On a small bug that shakes at about 5 g, two lamps with a total mass of 0.2 g stand on a frame of their own leads and need a brace to the slide switch behind them. The brace also carries their return current, up to 45 mA. Measure from the lower front corner of the switch's metal end face, which is 3.7 mm deep and 2.9 mm high, solderable, and insulated from the pins. The corner of the lamp frame lies 0.7 mm ahead, 4.2 mm below and 1.55 mm outboard, and gets a solder lump 1.6 mm across, centred 0.6 mm inboard of the corner and 0.4 mm above it. The return wire must be soldered on behind the switch, clear of its end face. One is used per set, 2,000 a year.

The switch's end face is metal but carries no current, so it can serve as the anchor. I use one piece of tinned copper wire, 0.5 mm, for both the brace and the return path.

It is a staple bent in one plane with R 0.8 corners. The 4.9 mm back lies level along the end face, 2.3 mm above its lower edge, and is soldered there. The front leg is 6.7 mm long and reaches down into the solder lump at the frame's corner. A lean of 5° carries its foot outboard to meet it. The rear leg, 4.6 mm, comes down 0.8 mm behind the switch, where the return wire can be soldered to its tip, away from the joint on the switch.

The model, in OpenSCAD:

```openscad
// Cathode stay.
//
// The origin is where the middle lines of front leg and back would meet. From the lower front corner of the switch's end face
// it lies 0.14 ahead, 2.3 above and 0.25 outboard. +x points outboard and +y to the rear; the stay is drawn upright, without its lean.

$fn = 96;

WIRE_D = 0.5;
WIRE_BEND_R = 0.8;
STAY_FRONT_L = 6.7;
STAY_SPAN = 4.9;
STAY_REAR_L = 4.6;  // its rear leg, behind the switch, takes the return wire

eps = 0.005;

module wire(length) {
    cylinder(d = WIRE_D, h = length);
}

// A quarter bend in the YZ plane about the origin, from +y up to +z
module bend() {
    rotate([90, 0, 90])
        rotate_extrude(angle = 90)
            translate([WIRE_BEND_R, 0])
                circle(d = WIRE_D);
}

module stay() {
    // front leg
    translate([0, 0, -STAY_FRONT_L])
        wire(STAY_FRONT_L - WIRE_BEND_R + eps);

    translate([0, WIRE_BEND_R, -WIRE_BEND_R])
        mirror([0, 1, 0])
            bend();

    // back
    translate([0, WIRE_BEND_R - eps, 0])
        rotate([-90, 0, 0])
            wire(STAY_SPAN - 2 * WIRE_BEND_R + 2 * eps);

    translate([0, STAY_SPAN - WIRE_BEND_R, -WIRE_BEND_R])
        bend();

    // rear leg
    translate([0, STAY_SPAN, -STAY_REAR_L])
        wire(STAY_REAR_L - WIRE_BEND_R + eps);
}

stay();
```
